Users fit their control arms to this shaft of a micro servo, so it must end in a 25-tooth spline, 4.7 mm across, with an M2 screw in its centre. From the underside of its 4 × 7 × 2 mm ball bearing, the housing's 4.85 mm hole ends 2.7 mm up and a fixed boss beside it 3.0 mm up; below the bearing a gear wheel 3.4 mm long, with a 3.8 mm bore flatted 1.5 mm from centre, is pressed on, and a thrust washer 2.8 mm across, which can enter that bore, lies at 3.4 mm. A hardened 1.47 mm spindle is pressed in from below to reach a lower bush, the arm brings 0.265 N m and 27 N sideways, and 200,000 are made a year.

Drawn brass rod comes with the spline already on it, so a lathe can make all the rest but one flat, as long as nothing is wider than 4.7 mm. Brass is strong enough: stall torque gives about 20 MPa of shear at the 4.15 mm neck, bored 2.0 mm, and about 35 MPa at the wheel's flatted seat, the weakest section, while drawn brass bears over 100 MPa.

The spline is 3.1 mm long and starts 0.4 mm above the boss, so an arm can sweep over it. It passes the housing's hole with 0.075 mm a side. The journal is 4.006 mm for a press fit in the bearing.

Below it, the wheel's seat is 3.82 mm with a milled flat. The foot stops 0.15 mm above the washer, which is the output's end play.

The spindle's seat is reamed to 1.455 mm, 3.2 mm deep, and drilled in the same chucking as the journal so that the two are concentric. A smaller hole runs on to the M2 thread.

CAD program (CadQuery, mm):

```python
"""Output shaft. Its foot is z = 0 and the spline is up; the bearing's underside is at z = 3.25.
The constants ending in _Z, DECK_TOP and SPLINE_TIP are heights above the servo's base."""

import math
import cadquery as cq

LEAD_IN, EDGE = 0.3, 0.15  # chamfers of shaft ends and seats; and of their mates, where the wall is too thin for more
DECK_TOP = 15.4
RELIEF = 0.1
BUSH_BORE = 1.5
RUNNING_PLAY = 0.03
WHEEL_GAP, END_PLAY = 0.2, 0.15  # between the faces of two wheels; between a gear and the case
FIRST_FACE = 0.7
SECOND_FACE = 0.7
THIRD_FACE = 1.2
FIRST_Z = DECK_TOP + END_PLAY
SECOND_Z = FIRST_Z + FIRST_FACE + WHEEL_GAP
THIRD_Z = SECOND_Z + SECOND_FACE + WHEEL_GAP
SECOND_H = THIRD_Z + THIRD_FACE + WHEEL_GAP - SECOND_Z
WASHER_T = 0.15
SPLINE_D, SPLINE_ROOT, SPLINE_TEETH, SPLINE_L, SPLINE_TIP, SPLINE_CHAMFER = 4.7, 4.2, 25, 3.1, 28.8, 0.4
NECK_D = 4.15
ARM_SCREW, ARM_SCREW_DEPTH, TAP_DRILL, TAP_DRILL_DEPTH = 2.0, 4.5, 1.6, 5.4
WHEEL_Z = SECOND_Z + SECOND_H + WASHER_T
OUTPUT_Z = WHEEL_Z + END_PLAY  # the shaft's foot
BEARING_BORE = 4.0
BEARING_H = 2.0
BEARING_Z = 22.3
JOURNAL_D = BEARING_BORE + 0.006
HUB_BORE = 3.8
HUB_FLAT = 1.5
PRESS = 0.02
SPINDLE_D = BUSH_BORE - RUNNING_PLAY
SPINDLE_SEAT, SPINDLE_SEAT_L, SPINDLE_DRILL = SPINDLE_D - 0.015, 3.2, 1.35


def polar(radius, degrees):
    return radius * math.cos(math.radians(degrees)), radius * math.sin(math.radians(degrees))


def spline_corners():
    """The serration of the output spline: flat crests and roots, straight flanks."""
    tooth = ((SPLINE_ROOT, -0.42), (SPLINE_D, -0.12), (SPLINE_D, 0.12), (SPLINE_ROOT, 0.42))
    return [polar(d / 2, 360 * (k + share) / SPLINE_TEETH) for k in range(SPLINE_TEETH) for d, share in tooth]


def turned(points):
    """A profile of (radius, height) points, revolved about the shaft's axis."""
    return cq.Workplane("XZ").polyline(points).close().revolve(360, (0, 0, 0), (0, 1, 0))


# Cut from drawn splined rod and pressed into its wheel, since no hob reaches a spline beside a wheel
length, seat_l = SPLINE_TIP - OUTPUT_Z, BEARING_Z - OUTPUT_Z
seat, journal, neck, crest = (HUB_BORE + PRESS) / 2, JOURNAL_D / 2, NECK_D / 2, SPLINE_D / 2
spline_foot = length - SPLINE_L
envelope = turned([
    (0, 0), (seat - LEAD_IN, 0), (seat, LEAD_IN), (seat, seat_l), (journal, seat_l + LEAD_IN), (journal, seat_l + BEARING_H),
    (neck, seat_l + BEARING_H + RELIEF), (neck, spline_foot), (crest + 0.05, spline_foot + crest + 0.05 - neck),
    (crest + 0.05, length - SPLINE_CHAMFER - 0.05), (crest - SPLINE_CHAMFER, length), (0, length),
])
flat = (
    cq.Workplane("XY")
    .box(1, HUB_BORE, seat_l, centered=(False, True, False))
    .translate((HUB_FLAT + PRESS / 2, 0, 0))
)
shaft = cq.Workplane("XY").polyline(spline_corners()).close().extrude(length).intersect(envelope).cut(flat)

# M2 for the arm screw; from the other end, the spindle's seat, drilled through to it
point = TAP_DRILL / 2 / math.tan(math.radians(59))
screw_hole = turned([
    (0, length - TAP_DRILL_DEPTH - point), (TAP_DRILL / 2, length - TAP_DRILL_DEPTH), (TAP_DRILL / 2, length - ARM_SCREW_DEPTH),
    (ARM_SCREW / 2, length - ARM_SCREW_DEPTH), (ARM_SCREW / 2, length - RELIEF), (ARM_SCREW / 2 + RELIEF, length), (0, length),
])
shaft = (
    shaft.cut(screw_hole)
    .faces("<Z").workplane(origin=(0, 0, 0))
    .hole(SPINDLE_DRILL)
    .faces("<Z").workplane(origin=(0, 0, 0))
    .cskHole(SPINDLE_SEAT, SPINDLE_SEAT + 2 * EDGE, 90, depth=SPINDLE_SEAT_L)
)

result = shaft
```
